- Barrel and frame of a guided pneumatic cylinder; 5,000 a year.
- Datum: rear-face centre; x width, y thickness (front negative), z along the stroke.
- Piston seal for a 16 mm bore (16.8 free) travels z 13 to 55.4. End covers: 16.9 mm spigots, 17.8 mm flanges, inner faces z 7.4 and 65, O-rings sealing at 17 mm, 18 mm circlips.
- Two 10 mm rods at x ±23, each in two 10 × 12 × 10 bushes; they reach down to z 1.5.
- M5 fittings at the front or left side feed both chambers; M5 plugs shut the unused ports, and three pressed-in 2.5 mm steel balls the outer ends of the air drillings.
- 4 mm round magnetic-field switches slide along both broad faces.
- Mounting: M4 from the front or M5 from behind, x ±12, z 24 and 68; or rear M5 on 56 × 22 with 3 mm dowels at x ±12. The rear may be covered.
- 15 bar proof; up to 340 N outward per cover; up to 53 N per bush.
- Room: 75 × 35 mm.

Bores, switch slots and vees all run lengthwise, so one 64 × 30 mm 6063-T6 extrusion gives them together. Aluminium also lets the switches read a magnet inside. At 5,000 a year a die is justified. The profile is sawn, machined to 73 mm long, honed and hard anodised.

The 16 mm bore opens to 17 mm at each end until past the air drillings, so the piston seal never drags over a hole. 30° cones lead the seals in. Bush seats are 30.5 mm deep, which leaves 10 mm between the bushes for grease.

Air runs through 2 mm drillings in front of the left guide bore. The last ones start square to a 20° vee flank and pass beside the switch slot.

The guide bores vent through small front holes. Rear screws block these, so slots in the rear face vent them too. The bore's thinnest wall, 1.35 mm beside an upper mounting hole, sees 1.5 × 8.5/1.35 = 9 MPa at proof.

CAD program (CadQuery, mm):

```python
"""Body."""

import cadquery as cq
from math import cos, radians, sin, tan

BORE, STROKE = 16, 40
M5, M5_CORE, M5_PITCH, M5_SINK = 5, 4.2, 0.8, 5.6
DRILL_POINT = 140
EDGE = 0.3                                      # usual chamfer
LEAD_IN = 30                                    # cones that seals enter
BODY_W, BODY_T, BODY_L, BODY_R = 64, 30, 33 + STROKE, 0.8
VEE_W, VEE_ANGLE, VEE_R = 7, 20, 1.5
VEE_DEPTH = VEE_W / 2 * tan(radians(VEE_ANGLE))
SLOT_PITCH, SLOT_Y, SLOT_D, SLOT_MOUTH, SLOT_R = 8, 12.2, 4.4, 3.7, 0.4   # for 4 mm round switches
GUIDE_PITCH = 46
GUIDE_BORE = 11                                 # clear of the rods below the bushes
SEAT_D, SEAT_DEPTH = 18, 3.3
STEP_D, STEP_DEPTH = 17, (12.5, 10)             # plate end, rear; wider than the piston seal until past the air drillings
RING_D = 19
RING_GROOVE = 1.1
RING_MARGIN = 1.5
MOUNT_X, MOUNT_Z = 12, (BODY_L - 5, BODY_L - 5 - 44)
MOUNT_D, MOUNT_CBORE, MOUNT_CBORE_DEPTH, MOUNT_SINK = 4.3, 8, 4.5, 8.8   # for ISO 4762 M4
MOUNT_THREAD = 10                               # M5 from the back face
REAR_GRID, REAR_THREAD, REAR_DRILL = (56, 22), 12, 13.5      # M5 in the rear face
DOWEL_D = 3
DOWEL_DRILL = 7
VENT_X, VENT_Z, VENT_D = 26.3, 4, 2
VENT_DEPTH = 13                                 # across the rear threads into the guide bores
BREATHER = (3, 1)                               # slots that vent the guide bores when rear screws fill the vents
PORT_X, PORT_Y, PORT_Z = -GUIDE_PITCH / 2, -9.5, (BODY_L - 11, 18)   # M5 x 0.8 ports, ISO 16030
PORT_THREAD, TAP_LEAD = 4.5, 2 * M5_PITCH       # full thread, and the bottoming tap's run-out
PORT_TAP = PORT_THREAD + TAP_LEAD               # a side port's thread ends short of its face port
PORT_DRILL = PORT_TAP + 1.5 * M5_PITCH          # flat floor, clear of the bush seat
AIR_D, SLANT_DEPTH = 2, 12.5
BALL_X = -10.2
BALL_Z = (PORT_Z[0], 8.5)
BALL_SEAT, BALL_SEAT_DEPTH = 2.45, 2.1
BALL_Y = -BODY_T / 2 + VEE_DEPTH - (BALL_X + MOUNT_X) * tan(radians(VEE_ANGLE))
SLANT = cq.Vector(sin(radians(VEE_ANGLE)), cos(radians(VEE_ANGLE)), 0)   # square to the vee's flank
RISER_X = BALL_X + (PORT_Y - BALL_Y) * tan(radians(VEE_ANGLE))
CROSS_DEPTH, RISER_DEPTH = BODY_W / 2 + RISER_X + 0.3, PORT_Z[1] + 0.5
BUSH_D = 12
BUSH_L = 10
BUSH_SUNK = 0.5
BUSH_GAP = 10                                   # grease chamber between the two bushes of a rod
BUSH_SEAT_DEPTH = BUSH_SUNK + 2 * BUSH_L + BUSH_GAP
GUIDE_X = (-GUIDE_PITCH / 2, GUIDE_PITCH / 2)


def point_length(d):
    return d / 2 / tan(radians(DRILL_POINT / 2))


def lead(wide, narrow):
    """The length of a lead-in between two diameters."""
    return (wide - narrow) / 2 / tan(radians(LEAD_IN))


def turned(profile):
    """A solid of revolution about z from (diameter, z) corners."""
    return (
        cq.Workplane("XZ")
        .polyline([(d / 2, z) for d, z in profile])
        .close()
        .revolve(360, (0, 0, 0), (0, 1, 0))
    )


def drilling(d, depth):
    """A blind hole from z = 0 down, with the drill's point."""
    return turned([(0, 0), (d, 0), (d, -depth), (0, -depth - point_length(d))])


def tapping(thread, depth, point=point_length(M5_CORE)):
    """A countersunk M5 hole from z = 0 down."""
    return turned([(0, 0), (M5_SINK, 0), (M5, (M5 - M5_SINK) / 2), (M5, -thread), (M5_CORE, -thread),
                   (M5_CORE, -depth), (0, -depth - point)])


def cover_seat(step):
    """From z = 0 down: ring groove, a cone that leads the O-ring in and stops the cover, a cone for the piston seal."""
    groove_end, end = RING_MARGIN + RING_GROOVE, step + lead(STEP_D, BORE)
    return turned([(0, 0), (SEAT_D + 2 * EDGE, 0), (SEAT_D, -EDGE), (SEAT_D, -RING_MARGIN),
                   (RING_D, -RING_MARGIN), (RING_D, -groove_end), (SEAT_D, -groove_end), (SEAT_D, -SEAT_DEPTH),
                   (STEP_D, -SEAT_DEPTH - lead(SEAT_D, STEP_D)), (STEP_D, -step), (BORE, -end), (0, -end)])


def ball_drilling(depth):
    """An air drilling with a reamed seat for its ball plug."""
    return turned([(0, 0), (BALL_SEAT, 0), (BALL_SEAT, -BALL_SEAT_DEPTH), (AIR_D, -BALL_SEAT_DEPTH),
                   (AIR_D, -depth), (0, -depth - point_length(AIR_D))])


def mouths(hole, points, outward):
    """Copies of a hole that open toward `outward` at the points."""
    return cq.Workplane().newObject(
        [hole.val().moved(cq.Plane(point, normal=outward).location) for point in points]
    )


def grid(size):
    return [(i * size[0] / 2, j * size[1] / 2) for i, j in ((-1, -1), (1, -1), (1, 1), (-1, 1))]


def body_outline():
    """The outside of the extruded section."""
    vees = cq.selectors.BoxSelector((-MOUNT_X - VEE_W, -BODY_T / 2 - 1, -1),
                                    (MOUNT_X + VEE_W, -BODY_T / 2 + VEE_DEPTH + 1, 1))
    slot_edge = SLOT_Y + SLOT_R
    slots = (cq.selectors.BoxSelector((-SLOT_PITCH, slot_edge, -1), (SLOT_PITCH, BODY_T, 1))
             + cq.selectors.BoxSelector((-SLOT_PITCH, -BODY_T, -1), (SLOT_PITCH, -slot_edge, 1)))
    return (
        cq.Sketch()
        .rect(BODY_W, BODY_T)
        .vertices().fillet(BODY_R)
        .reset()
        .push([(-MOUNT_X, -BODY_T / 2), (MOUNT_X, -BODY_T / 2)])
        .polygon([(-VEE_W / 2, 0), (VEE_W / 2, 0), (0, VEE_DEPTH), (-VEE_W / 2, 0)], mode="s")
        .reset()
        .vertices(vees).fillet(VEE_R)
        .reset()
        .rarray(SLOT_PITCH, 2 * SLOT_Y, 2, 2)
        .circle(SLOT_D / 2, mode="s")
        .reset()
        .rarray(SLOT_PITCH, BODY_T, 2, 2)
        .rect(SLOT_MOUTH, BODY_T - 2 * SLOT_Y, mode="s")
        .reset()
        .vertices(slots).fillet(SLOT_R)
        .reset()
    )


front, back, side = -BODY_T / 2, BODY_T / 2, -BODY_W / 2
mounts = [(x, z) for x in (-MOUNT_X, MOUNT_X) for z in MOUNT_Z]
port = tapping(PORT_TAP, PORT_DRILL, point=0)
bush_seat = turned([(0, 0), (BUSH_D + 2 * EDGE, 0), (BUSH_D, -EDGE), (BUSH_D, -BUSH_SEAT_DEPTH),
                    (0, -BUSH_SEAT_DEPTH)])
body = (
    cq.Workplane("XY")
    .placeSketch(body_outline())
    .extrude(BODY_L)
    .pushPoints([(0, 0)])
    .circle(BORE / 2)
    .pushPoints([(x, 0) for x in GUIDE_X])
    .circle(GUIDE_BORE / 2)
    .cutBlind(BODY_L)
)
# The outer edges of both ends are broken
envelope = (
    cq.Workplane("XY")
    .box(BODY_W, BODY_T, BODY_L, centered=(True, True, False))
    .edges("|Z").fillet(BODY_R)
    .faces("|Z").edges().chamfer(EDGE)
)
body = body.intersect(envelope)
# Seats for covers and bushes
for z, outward, step in zip((BODY_L, 0), ((0, 0, 1), (0, 0, -1)), STEP_DEPTH):
    body = body.cut(mouths(cover_seat(step), [(0, 0, z)], outward))
body = body.cut(mouths(bush_seat, [(x, 0, BODY_L) for x in GUIDE_X], (0, 0, 1)))
# Mounting: through the body, into its back, into its rear face
body = (
    body.copyWorkplane(cq.Workplane("XZ", origin=(0, front, 0)))
    .pushPoints(mounts)
    .cboreHole(MOUNT_D, MOUNT_CBORE, MOUNT_CBORE_DEPTH, BODY_T)
    .pushPoints(mounts)
    .cskHole(MOUNT_D, MOUNT_SINK, 90, BODY_T)
)
body = (
    body.copyWorkplane(cq.Workplane("ZX", origin=(0, back, 0)))
    .pushPoints([(z, x) for x, z in mounts])
    .cskHole(M5, M5_SINK, 90, MOUNT_THREAD)
)
body = (
    body
    .cut(mouths(tapping(REAR_THREAD, REAR_DRILL), [(x, y, 0) for x, y in grid(REAR_GRID)], (0, 0, -1)))
    .cut(mouths(drilling(DOWEL_D, DOWEL_DRILL), [(-MOUNT_X, 0, 0), (MOUNT_X, 0, 0)], (0, 0, -1)))
)
# Ports, and the drillings that lead from them round the guide bore
side_ports = [(side, PORT_Y, z) for z in PORT_Z]
body = (
    body
    .cut(mouths(port, [(PORT_X, front, z) for z in PORT_Z], (0, -1, 0)))
    .cut(mouths(port, side_ports, (-1, 0, 0)))
    .cut(mouths(drilling(AIR_D, CROSS_DEPTH), side_ports, (-1, 0, 0)))
    .cut(mouths(ball_drilling(RISER_DEPTH), [(RISER_X, PORT_Y, 0)], (0, 0, -1)))
    .cut(mouths(ball_drilling(SLANT_DEPTH), [(BALL_X, BALL_Y, z) for z in BALL_Z], -SLANT))
)
# Vents of the guide bores
breathers = (
    cq.Workplane("XY")
    .pushPoints([(x, back / 2) for x in GUIDE_X])
    .box(BREATHER[0], back, BREATHER[1], centered=(True, True, False))
)
body = (
    body
    .cut(mouths(drilling(VENT_D, VENT_DEPTH), [(-VENT_X, front, VENT_Z), (VENT_X, front, VENT_Z)], (0, -1, 0)))
    .cut(breathers)
)

result = body
```
